A dispense controller stands in a case 96 mm wide, 160 mm deep and 166 mm high. Its front, left side and back already exist as one piece; design what closes the remaining three sides, at 240 a year. With x from the middle and y from the front, that piece has M3 nuts behind top and bottom at x = -38, y = 45 and 115, and its tabs lie 1.5 mm inside the case's outline. Two solenoid valves and an air manifold stand on the case's floor at x = -14, 15 and 37, each held from below by M3 screws at y = 88 and 112. Depending on the station, the right side hangs on a bracket by M3 screws at y = 10 and 140, 30 and 145 mm above the underside, with about 20 N of weight. The case is handled during service.

Bottom, right side and top form a plain U, so two bends in one laser-cut blank are enough. I use 1.5 mm DC01 steel, as the existing tabs expect, tumbled for safe edges and then powder-coated.

The U is 96 mm wide, 166 mm high and 160 mm long, and covers the ends of the front and back panels. Two 3.8 mm holes each in top and bottom meet the M3 nuts; the 0.8 mm of play takes up bending error.

Six clearance holes in the floor hold the air units from below. They come out with the cover, which makes them easy to reach, but their tubes need enough slack for that.

The right side has four 4.2 mm holes for M3 clinch nuts, since the sheet is too thin to thread. They take the bracket's screws where the station hangs from this side.

The model, in CadQuery:

```python
"""Controller cover."""

import cadquery as cq


def grid(us, vs):
    return [(u, v) for u in us for v in vs]


def both(offset, middle=0):
    return (middle - offset, middle + offset)


CLEARANCE = {3: 3.4, 4: 4.5, 5: 5.5, 6: 6.6, 8: 9}
CLINCH_HOLE = 4.2
CASE = (96, 160, 166)
CASE_T = 1.5
CASE_COVER_SCREWS = grid([-38], (45, 115))
CASE_SCREWS = grid((10, 140), (30, 145))
FEED_SOLENOID, VALVE_SOLENOID, MANIFOLD, SOLENOID_SCREWS = (-14, 100), (15, 100), (37, 100), grid([0], both(12))
AIR_UNIT_SCREWS = [p for at in (FEED_SOLENOID, VALVE_SOLENOID, MANIFOLD) for p in grid([at[0]], [at[1] + y for _, y in SOLENOID_SCREWS])]

x, d, h = CASE[0] / 2, CASE[1], CASE[2]

inside = (
    cq.Workplane("XY")
    .box(2 * x - CASE_T, d, h - 2 * CASE_T, centered=False)
    .translate((-x, 0, CASE_T))
    .edges("|Y and >X")
    .fillet(CASE_T)
)
cover_screws = cq.Workplane("XY").pushPoints(CASE_COVER_SCREWS).circle(3.8 / 2).extrude(h)
air_unit_screws = cq.Workplane("XY").pushPoints(AIR_UNIT_SCREWS).circle(CLEARANCE[3] / 2).extrude(CASE_T)
case_screws = (
    cq.Workplane("YZ", origin=(x, 0, 0))
    .pushPoints(CASE_SCREWS)
    .circle(CLINCH_HOLE / 2)
    .extrude(-CASE_T)
)

cover = (  # bottom, right side and top
    cq.Workplane("XY")
    .box(2 * x, d, h, centered=(True, False, False))
    .edges("|Y and >X")
    .fillet(2 * CASE_T)
    .cut(inside)
    .cut(cover_screws)
    .cut(air_unit_screws)
    .cut(case_screws)
)

result = cover
```
